Across the top of a framed cupboard door, a rail joins two uprights that stand 173.5 mm apart, and it holds the panel's upper edge. The uprights are 18 mm thick, with a groove 6.2 mm wide and 12 mm deep along the middle of their inner edges, open at the top. Measured from the middle of the rail's top edge, the 6 mm panel ends 38.5 mm down, on the grooves' centreline, and a strike plate for a magnet is screwed to the rear face 71.25 mm toward the handle side and 6 mm down, with a 3 x 12 screw. The magnet pulls with 15 N each time the door opens. Both faces show, the rooms are heated, and 2,000 are made a year.

I use oak, 18 mm thick to lie flush with the uprights and 50 mm high. The rail is planed, crosscut, tenoned and grooved, then bored once.

Each end has a stub tenon 6 mm thick, a third of the rail, and 11.5 mm long. It fits the upright's panel groove, so the uprights need no separate mortises. The 0.5 mm left at the floor gives the glue somewhere to go.

The lower edge has a groove 12 mm deep for the panel. It runs out through the tenons, which leaves them 38 mm high. Both sides of a tenon then offer 2 x 11.5 x 38 = 874 mm² for glue, ample for a 15 N pull.

The strike's pilot is 2 mm across and 14 mm deep. It leaves 4 mm of wood in front, so nothing shows on the door's face.

CAD program (CadQuery, mm):

```python
"""Upper door rail. The lower rail is fitted upside down."""

import cadquery as cq

WIDTH = 700
BOARD = 18
OVERHANG = 20
POST = 40
STILE = 25  # centre stile and drawer rails
EASE = 1  # radius on the long edges of the frame
PANEL = 6
FIT, ROOM, GAP = 0.2, 0.5, 2  # across a groove; at its floor; round door, drawers and shelf
OUTER = WIDTH / 2 - OVERHANG  # x of the posts' outer faces
INNER = OUTER - POST  # x of the front posts' inner faces
BAY_W = INNER - STILE / 2
SMALL_PILOT = (2, 14)
FRONT_W = BAY_W - 2 * GAP
DOOR_FRAME = 50
DOOR_GROOVE = 12
DOOR_RAIL_L = FRONT_W - 2 * DOOR_FRAME
CATCH_X = -64
STRIKE_W = 12
STRIKE_SCREW = 16
STRIKE_X, STRIKE_IN = CATCH_X + INNER - GAP, STRIKE_W / 2  # from the door's hinge edge and from its ends


def frame_rail(length, width, groove):
    """A rail along x with a tenon at each end; its outer edge lies at z = 0, its panel groove at z = -width."""
    reach = length / 2 + groove - ROOM
    base = cq.Workplane("XY", origin=(0, 0, -width))
    low = (True, True, False)
    tenons = base.box(2 * reach, PANEL, width, centered=low)
    panel_groove = base.box(2 * reach, PANEL + FIT, groove, centered=low)
    return (
        base.box(length, BOARD, width, centered=low)
        .edges("|X")
        .fillet(EASE)
        .union(tenons)
        .cut(panel_groove)
    )


upper = True

screw_x = (1 if upper else -1) * (STRIKE_X - STRIKE_SCREW - FRONT_W / 2)
pilot = (
    cq.Workplane("XZ", origin=(screw_x, BOARD / 2, -STRIKE_IN))
    .circle(SMALL_PILOT[0] / 2)
    .extrude(SMALL_PILOT[1])
)

result = frame_rail(DOOR_RAIL_L, DOOR_FRAME, DOOR_GROOVE).cut(pilot)
```
